The touchscreen of a warehouse truck needs a housing on the side of the mast. The datum is the middle of the housing's face.

- The screen's raised glass, 217.4 × 137.4 with corners of radius 2, must show, centred 36 above the datum. It stands 1.7 proud of the body, which is 238 × 162 and 28 deep.
- The screen has four M3 threads on 180 × 150, about its own centre.
- A back plate is already on the mast, 75 behind the housing's face. It is 242 wide, and its top and bottom flanges are 251 apart over their outsides.
- Each flange has two M3 threads 56 apart, 18 in front of the plate's rear.
- People brush past it. It is indoors and stays dry.
- The screen must come away for repair from outside.
- 100 are needed each year.

A shallow pan does the job: one blank of 2 mm DC01, laser-cut, with four walls folded back. It is 250 × 256 × 75 mm. The top and bottom walls slide over the back plate's flanges, and four M3 screws through them hold it, so the housing and screen come off together from outside. These walls are 252 mm apart inside, which gives 0.5 mm at each flange, less the paint. A box 255 mm high would be 251 mm inside, just as the flanges are outside, and the powder coat would make that too tight.

The window is 218 × 138 mm, 0.3 mm larger than the glass on each side. The glass sits almost flush and the sheet's edge protects it. Four 3.4 mm holes round the window take the screen's own screws.

The corners are left open with a gap of 0.3 mm between the walls, and at the face each has a notch 6 mm square and 6 mm deep. In a dry hall they need no seal, and without welds the face stays flat and needs no grinding. Cut square, the walls would have sharp sheet corners where people brush past: their free corners, at the notches and at the rear, are rounded to 2 mm in the blank, and all edges are deburred before painting. Two millimetres of steel, stiffened by walls on all four sides, stands up to being brushed against. The box is powder-coated.

The part in CadQuery (millimetres):

```python
"""Screen box. The origin is the middle of its face; +Y is up, and +Z runs back to the mast."""

import cadquery as cq

COVER_T = 2
SCREEN_BOX = (250, 256, 75)  # 252 high inside: 0.5 at each flange of the back plate, less the paint
SCREEN_RISE = 36
SCREEN = (218, 138)
SCREEN_PITCH = (180, 150)
PAN_SCREW_IN = 18
PAN_SCREW_PITCH = 56
WALL_CORNER_R = 2  # people brush past; all edges are deburred too, before painting
CLEAR = {3: 3.4, 4: 4.5, 5: 5.5, 6: 6.6, 8: 9, 10: 11, 12: 13.5, 16: 17.5}
SIDES = (1, -1)  # the two signs of a symmetric pair
ON_BASE = (True, True, False)


def folded(length, width, height, t, r):
    """A channel along X of sheet, t thick with inside radius r, open to +Z."""
    outside = cq.Workplane("XY").box(length, width, height, centered=ON_BASE).edges("|X and <Z").fillet(r + t)
    inside = (
        cq.Workplane("XY", origin=(0, 0, t))
        .box(length, width - 2 * t, height, centered=ON_BASE)
        .edges("|X and <Z")
        .fillet(r)
    )
    return outside.cut(inside)


def pan(size):
    """A cover of 2 mm sheet with four folded walls: its face on z = 0, open to +Z, with screw holes in the walls across Y."""
    (l, w, h), t = size, COVER_T
    body = folded(l - 6 * t, w, h, t, t).union(
        folded(w - 6 * t, l, h, t, t).rotate((0, 0, 0), (0, 0, 1), 90)
    )
    wall_y = cq.Workplane("XY").box(l, t, h - 3 * t, centered=ON_BASE).edges("|Y").fillet(WALL_CORNER_R)
    wall_x = (
        cq.Workplane("XY")
        .box(t, w - 2 * (t + 0.3), h - 3 * t, centered=ON_BASE)
        .edges("|X")
        .fillet(WALL_CORNER_R)
    )
    for s in SIDES:
        body = body.union(wall_y.translate((0, s * (w - t) / 2, 3 * t)))
        body = body.union(wall_x.translate((s * (l - t) / 2, 0, 3 * t)))
    screws = (
        cq.Workplane("XZ", origin=(0, 0, h - PAN_SCREW_IN))
        .rarray(PAN_SCREW_PITCH, 1, 2, 1)
        .circle(CLEAR[3] / 2)
        .extrude(w, both=True)
    )
    return body.cut(screws)


window = (
    cq.Workplane("XY", origin=(0, SCREEN_RISE, 0))
    .box(*SCREEN, 2 * COVER_T)
    .edges("|Z")
    .fillet(2)
)
screen_holes = (
    cq.Workplane("XY", origin=(0, SCREEN_RISE, 0))
    .rarray(*SCREEN_PITCH, 2, 2)
    .circle(CLEAR[3] / 2)
    .extrude(2 * COVER_T, both=True)
)

result = pan(SCREEN_BOX).cut(window).cut(screen_holes)
```
